A plug-in server power supply needs a lid that also closes its rear end and lets in 6 l/s of air there. With x back from the panel face, y from the centreline and z from the underside, the body may fill 68 × 40 × 183 mm, less a 3 mm square rail in the +y top corner from x = 153. The lower body's walls stand at y = ±33.14, with M2.5 threads at z = 35: x = 51 and 136 (+y), 83 and 176 (−y). Below z = 31.3 the lower body steps out to y = ±34; its walls end at z = 28.7 ahead of x = 37 (+y) and 73.5 (−y), save for a piece up to z = 37.4 under the latch's tooth, ahead of x = 16.2. Two tabs on its +y wall rise to z = 39.9 at x = 37-46.5 and 143-146.5. A fan fills the full height to x = 29.4, from y = −7.8 to 32.2. A latch arm, top at z = 38.6, swings beneath the lid near the panel, its tooth crossing the −y side. At the rear a card edge 57 mm wide leaves at z = 4-5.6; the board's shoulders end at x = 182. Upright bars stand behind the rear face at y = −2.7 and 13.5. A 119.5 × 50 mm label must not rub. Yearly need: 200,000.

One stamping of 0.76 mm galvanised steel does both jobs: the rear grille is folded down from the lid. It has 55 square openings of 4.6 mm, about 1,150 mm², so 6 l/s enters at 5.2 m/s. Webs of 0.8 mm stay wider than the sheet is thick, and two of them line up with the upright bars, which then block little air.

The grille is cut out around the card edge. The legs left on each side stand 0.24 mm behind the board's shoulders. They are no backstop: the grille hangs free from its fold, and at the top row of openings only 13.6 mm of web is left across it. That has a section modulus of 1.3 mm³ and yields, at 250 MPa, under some 11 N on the legs 30 mm below. When the connector drags on the board, the five M3 screws that hold the board to the lower body must take the load; in their 3.2 mm holes they stop it within 0.2 mm, before it reaches the legs.

The skirts lap the walls with 0.1 mm of play and take countersunk screws. The corner over the fan is open, and the rear corner steps in 3.2 mm for the rail. A recess 0.3 mm deep keeps the label below the surface. Over the latch arm a small pad is pressed down 0.3 mm, which limits the arm's lift to 0.33 mm.

The part in FreeCAD (millimetres):

```python
"""Cover."""

import math
import FreeCAD as App
import Part
from FreeCAD import Vector

LENGTH, WIDTH = 183, 68
HEIGHT = 40
T = 0.76  # sheet of base and cover
HALF = WIDTH / 2
INSIDE = HALF - T
WALL_TOP = 38.4
LOW_WALL = 28.7
SKIRT_Z = 31.5
COVER_X = 1
FAN_BAY_X, FAN_BAY_Y = 31.4, -8.2  # corner cut-out for the fan
TOOTH_BAY_X = 16.5
LATCH_BAY_X = 73.5
KEY_X, KEY = 152.5, 3.2  # keying step
LIP_X, LIP_RUN, LIP_ANGLE = 34, 1.1, 15  # stepped lip behind the fan
TAB_SLOTS = [(36, 47.5), (142, 147.5)]  # the far wall's tabs stand in these
RECESS_X, RECESS, RECESS_DEPTH = 116.6, (122, 51.4), 0.3
PAD_AT, PAD = (3.3, -30), (2.6, 3.4)  # pad pressed down over the latch; set in from the edge
LANCE_AT, LANCE, LANCE_RISE = (93.8, 29.3), (5.2, 2.4), 20
VENT, VENT_PITCH, VENTS, VENT_Z, GRILLE_Z = 4.6, 5.4, (11, 5), 22.5, 7.4  # rear grille
SCREW_HEAD = 4
SCREW_HOLE = 2.9
BOARD_Z = 4
EDGE_W = 57
FAR = Vector(0, 1, 0)
NEAR = Vector(0, -1, 0)
COVER_SCREWS = [(FAR, (51, 136)), (NEAR, (83, 176))]


def folded(points, t=T, r=1):
    """The section of a sheet that is bent along its middle line, to an inner radius of r thicknesses."""
    runs = [(b - a).normalize() for a, b in zip(points, points[1:])]
    normal = runs[0].cross(runs[1]).normalize()
    bends = [(r + 0.5) * t * math.tan(u.getAngle(v) / 2) for u, v in zip(runs, runs[1:])]
    trims = [0, *bends, 0]
    sides, corners = [], []
    for offset in (t / 2, -t / 2):
        side, ends = [], []
        for i, run in enumerate(runs):
            across = normal.cross(run) * offset
            start = points[i] + run * trims[i] + across
            end = points[i + 1] - run * trims[i + 1] + across
            if i > 0:
                before, last = runs[i - 1], ends[-1]
                bulge = (start - last).Length / 2 * math.tan(before.getAngle(run) / 4)
                middle = (last + start) * 0.5 + (before - run).normalize() * bulge
                side.append(Part.Arc(last, middle, start).toShape())
            side.append(Part.LineSegment(start, end).toShape())
            ends += [start, end]
        sides.append(side)
        corners.append((ends[0], ends[-1]))
    left, right = sides
    first, last = [Part.LineSegment(a, b).toShape() for a, b in zip(*corners)]
    return Part.Face(Part.Wire([*left, last, *reversed(right), first]))


def block(x, y, z):
    """A box between two values on each axis."""
    size = [abs(b - a) for a, b in (x, y, z)]
    return Part.makeBox(*size, Vector(min(x), min(y), min(z)))


def edges_along(shape, axis):
    """The straight edges of a box that run along an axis."""
    return [e for e in shape.Edges if abs(e.tangentAt(e.FirstParameter).dot(axis)) > 0.99]


def flared(size, at, radius):
    """A rounded plate on z = 0 that widens upwards at 45 degrees, to twice the recess depth."""
    flare = 2 * RECESS_DEPTH
    x, y = size[0] / 2 + flare, size[1] / 2 + flare
    plate = block((at[0] - x, at[0] + x), (at[1] - y, at[1] + y), (0, 3 * RECESS_DEPTH))
    plate = plate.makeFillet(radius + flare, edges_along(plate, Vector(0, 0, 1)))
    return plate.makeChamfer(flare, [e for e in plate.Edges if e.CenterOfMass.z < 0.001])


top, skirt, key = HEIGHT - T / 2, HALF - T / 2, HALF - KEY - T / 2
flat, rear, lip_root = HALF - 2 * T, LENGTH - 3 * T, LIP_X + 0.6

middle_line = [(-skirt, LOW_WALL + 0.2), (-skirt, top), (skirt, top), (skirt, LOW_WALL + 0.2)]
cover = folded([Vector(COVER_X, y, z) for y, z in middle_line]).extrude(Vector(KEY_X - COVER_X, 0, 0))
middle_line = [
    (-skirt, SKIRT_Z), (-skirt, top), (key, top), (key, top - KEY), (skirt, top - KEY), (skirt, SKIRT_Z)
]
keyed = folded([Vector(KEY_X, y, z) for y, z in middle_line]).extrude(Vector(rear - KEY_X, 0, 0))
cover = (
    cover.fuse(keyed)
    .cut(block((KEY_X, KEY_X + 1), (key - 2 * T, HALF), (0, HEIGHT)))
    .cut(block((TAB_SLOTS[0][0] + 0.8, LENGTH), (0, HALF), (0, SKIRT_Z)))
    .cut(block((LATCH_BAY_X - 0.2, LENGTH), (0, -HALF), (0, SKIRT_Z)))
    .cut(block((0, TOOTH_BAY_X), (-flat, -HALF), (0, HEIGHT)))
    .fuse(block((COVER_X, TOOTH_BAY_X - 1), (-flat, -INSIDE), (HEIGHT - T, HEIGHT)))
    .cut(block((TOOTH_BAY_X - 1, TOOTH_BAY_X), (-flat + 0.4, -HALF), (0, HEIGHT)))
)
for slot in TAB_SLOTS:
    cover = cover.cut(block(slot, (flat - 0.4, HALF), (HEIGHT - 2 * T, HEIGHT)))

# rear grille; its legs stand behind the main board's shoulders
middle_line = [(rear, top), (LENGTH - T / 2, top), (LENGTH - T / 2, BOARD_Z - 0.4)]
grille = folded([Vector(x, -(flat - 0.4), z) for x, z in middle_line]).extrude(
    Vector(0, flat - 0.4 + key - 2 * T, 0)
)
vent = block((LENGTH - T, LENGTH), (-VENT / 2, VENT / 2), (VENT_Z - VENT / 2, VENT_Z + VENT / 2))
vent = vent.makeFillet(0.5, edges_along(vent, Vector(1, 0, 0)))
vents = [
    vent.translated(Vector(0, (i - (VENTS[0] - 1) / 2) * VENT_PITCH, (j - (VENTS[1] - 1) / 2) * VENT_PITCH))
    for i in range(VENTS[0])
    for j in range(VENTS[1])
]
cover = (
    cover.fuse(grille)
    .fuse(block((LENGTH - T, LENGTH), (0, flat - 0.4), (BOARD_Z - 0.4, WALL_TOP - 2)))
    .removeSplitter()
    .cut(block((LENGTH - T, LENGTH), (-EDGE_W / 2 - 0.8, EDGE_W / 2 + 0.8), (0, GRILLE_Z)))
    .cut(vents)
)

# fan cut-out and its lip
lip = top - LIP_RUN * math.tan(math.radians(LIP_ANGLE))
middle_line = [(lip_root, top), (LIP_X, top), (LIP_X - LIP_RUN, lip), (FAN_BAY_X, lip)]
fan_lip = folded([Vector(x, FAN_BAY_Y + 1.6, z) for x, z in middle_line]).extrude(
    Vector(0, flat - 0.6 - FAN_BAY_Y - 1.6, 0)
)
cover = cover.cut(block((0, lip_root), (FAN_BAY_Y, HALF), (HEIGHT - 2 * T, HEIGHT))).fuse(fan_lip)

# label recess, latch pad and lance
label = flared(RECESS, (RECESS_X, 0), 2.5)
pad = flared(PAD, PAD_AT, 0.4)
for pressing in (label, pad):
    cover = cover.fuse(pressing.translated(Vector(0, 0, HEIGHT - T - RECESS_DEPTH)))
    cover = cover.cut(pressing.translated(Vector(0, 0, HEIGHT - RECESS_DEPTH)))
lance = Part.makeBox(*LANCE, T, Vector(-LANCE[0] / 2, 0, -T / 2))
lance.rotate(Vector(0, 0, 0), Vector(1, 0, 0), -LANCE_RISE)
lance.translate(Vector(LANCE_AT[0], LANCE_AT[1] - LANCE[1] / 2, top))
window = Part.makeBox(*LANCE, T, Vector(LANCE_AT[0] - LANCE[0] / 2, LANCE_AT[1] - LANCE[1] / 2, HEIGHT - T))
cover = cover.cut(window).fuse(lance)

for way, places in COVER_SCREWS:
    for x in places:
        at = Vector(x, HALF * way.y, 35)
        cover = cover.cut(Part.makeCylinder(SCREW_HOLE / 2, 1, at, way * -1))
        cover = cover.cut(Part.makeCone(SCREW_HEAD / 2, 0, SCREW_HEAD / 2, at, way * -1))

result = cover.removeSplitter()
Part.show(result)
```
